The power units of a battery cart stand on the floor of a closed cabinet. They need a common base that takes up their heat.

Datum: the middle of the base; x across, y toward the back.

- Cabinet floor: 1.9 mm steel, 736 mm wide inside, from y = -125 to 111 mm. Four M6 screws come up through it at (±130, ±80) and reach 8 mm into the base.
- Two motor controllers, 180 x 130 mm, centred at (±235, -32), with screws at ±82 and ±45 from their centres.
- Contactor screws at (-85, -65) and (-5, -65). Converter screws at (25, -52) and (105, -52). Fuse block screws at (-119, -88) and (-119, -2).
- All unit screws are M5 and reach 8 mm in.
- Heat: about 230 W in total for three minutes at full power.
- 40 cabinets a year, one base each.

Three minutes at 230 W is 41 kJ, and a closed cabinet sheds little of it in that time. The base therefore has to store the heat and spread it to the floor. I choose aluminium 5052-H32, 690 x 196 x 9.53 mm. It weighs about 3.5 kg and holds 3.1 kJ per degree, so it warms by about 13 °C even if no heat leaves.

The thickness also suits the screws. They reach 8 mm in, so the threads are well engaged and no tip comes out on the far side. The size leaves 13 mm or more to the cabinet's walls, so the plate can be put in with its units already mounted.

There are 14 M5 threads for the units and four M6 for the floor screws. The outline is laser cut. The holes are drilled, 4.2 mm for M5 and 5 mm for M6, and then tapped, because a laser does not cut such small holes cleanly through 9.53 mm of aluminium. The faces stay bare, because paint under the controllers would hold back their heat.

CAD program (CadQuery, mm):

```python
"""Heat sink plate."""

import cadquery as cq

PL10 = 9.53
SIDES = (-1, 1)
SINK, SINK_Y, SINK_SCREWS = (690, 196), -1723, [(s * 130, e * 80) for s in SIDES for e in SIDES]
CONTROLLER_X = 235
CONTROLLER_Y = -1755
CONTROLLER_SCREWS = [(s * 82, e * 45) for s in SIDES for e in SIDES]
CONTACTOR_AT = (-45, -1788)
CONTACTOR_EAR = 40
CONVERTER_AT = (65, -1775)
CONVERTER_EAR = 40
FUSE_BOX_AT = (-119, -1768)
FUSE_BOX_EAR = 43
SINK_PARTS = [*[(s * CONTROLLER_X + x, CONTROLLER_Y + y) for s in SIDES for x, y in CONTROLLER_SCREWS],
              *[(x + s * ear, y) for (x, y), ear in ((CONTACTOR_AT, CONTACTOR_EAR), (CONVERTER_AT, CONVERTER_EAR)) for s in SIDES],
              *[(FUSE_BOX_AT[0], FUSE_BOX_AT[1] + s * FUSE_BOX_EAR) for s in SIDES]]
SINK_HOLES = [(x, y - SINK_Y) for x, y in SINK_PARTS]

result = (
    cq.Workplane("XY")
    .rect(*SINK)
    .extrude(PL10)
    .edges("|Z")
    .fillet(6)
    .faces(">Z")
    .workplane(origin=(0, 0, PL10))
    .pushPoints(SINK_HOLES)
    .hole(5)
    .pushPoints(SINK_SCREWS)
    .hole(6)
)
```
